The shaft that moves all three poles of the breaker runs in four plain bearings on the front of the moulded case. Each bearing is split through the shaft's axis: the case has a pedestal with one half, and this cap is the other. One design must fit all four places.

The shaft is 20 mm zinc-plated steel, greased, and swings 55° for 8,000 operations. The pedestal's face is 13.2 mm along the shaft and 55.6 mm across it. It has pilot holes for 6.3 mm tapping screws, 20 mm either side of the axis. The screws are 25 mm long under 12 mm heads, and should go 18 mm deep.

With the poles closed, the contacts push the shaft off the case. We estimate 630 N a pole, still to be tested. An outer bearing takes 57.5 / 107.5 of that, about 340 N. The inner two would take about 605 N each, but midway between them the toggle that holds the poles closed pushes the shaft back toward the case with about 1,200 N, so their caps carry less than the outer ones. A fault adds a short peak, still to be measured.

Yearly need: 80,000.

With 340 N on 20 × 13 mm the bearing pressure is only 1.3 MPa, so the shaft can run directly in the moulding, without a bush. I use compression-moulded BMC, a glass-filled polyester, with a half-round bore of 20.2 mm.

The cap is 13 × 54 mm, to stay on the pedestal. Its feet are 7 mm thick, which leaves 18 mm of each 25 mm screw in the case. Between them it rises to 15 mm, with 4.9 mm of material over the shaft.

That crown is the weakest section. With the load spread over the shaft's width and the screws 40 mm apart, it sees 170 × (20 − 5) = 2,550 N·mm on 12.5 × 4.9² / 6 = 50 mm³. That is 51 MPa, about half of what BMC bears in bending. Whether the rest covers a fault's peak is to be tested.

The hump ends 13 mm from the axis, so the 12 mm screw heads sit flat. The cap is symmetrical and fits either way up. Draft of 1° releases it from the mould.

CAD program (CadQuery, mm):

```python
"""Bearing cap."""

import cadquery as cq

SHAFT_RUN = 20.2
CAP_SCREW = 20

profile = (
    cq.Workplane("YZ")
    .polyline([(0, -28), (0, 28), (-7, 28), (-7, 13), (-15, 9), (-15, -9), (-7, -13), (-7, -28)])
    .close()
    .extrude(7, both=True)
    .edges("|X")
    .edges("<Y")
    .fillet(3)
)
shaft = cq.Workplane("YZ").circle(SHAFT_RUN / 2).extrude(7, both=True)
screws = (
    cq.Workplane("XZ")
    .pushPoints([(0, -CAP_SCREW), (0, CAP_SCREW)])
    .circle(6.8 / 2)
    .extrude(7, taper=1)
)

cap = (
    cq.Workplane("XZ")
    .rect(13, 54)
    .extrude(15, taper=1)
    .intersect(profile)
    .cut(shaft)
    .cut(screws)
)

result = cap
```
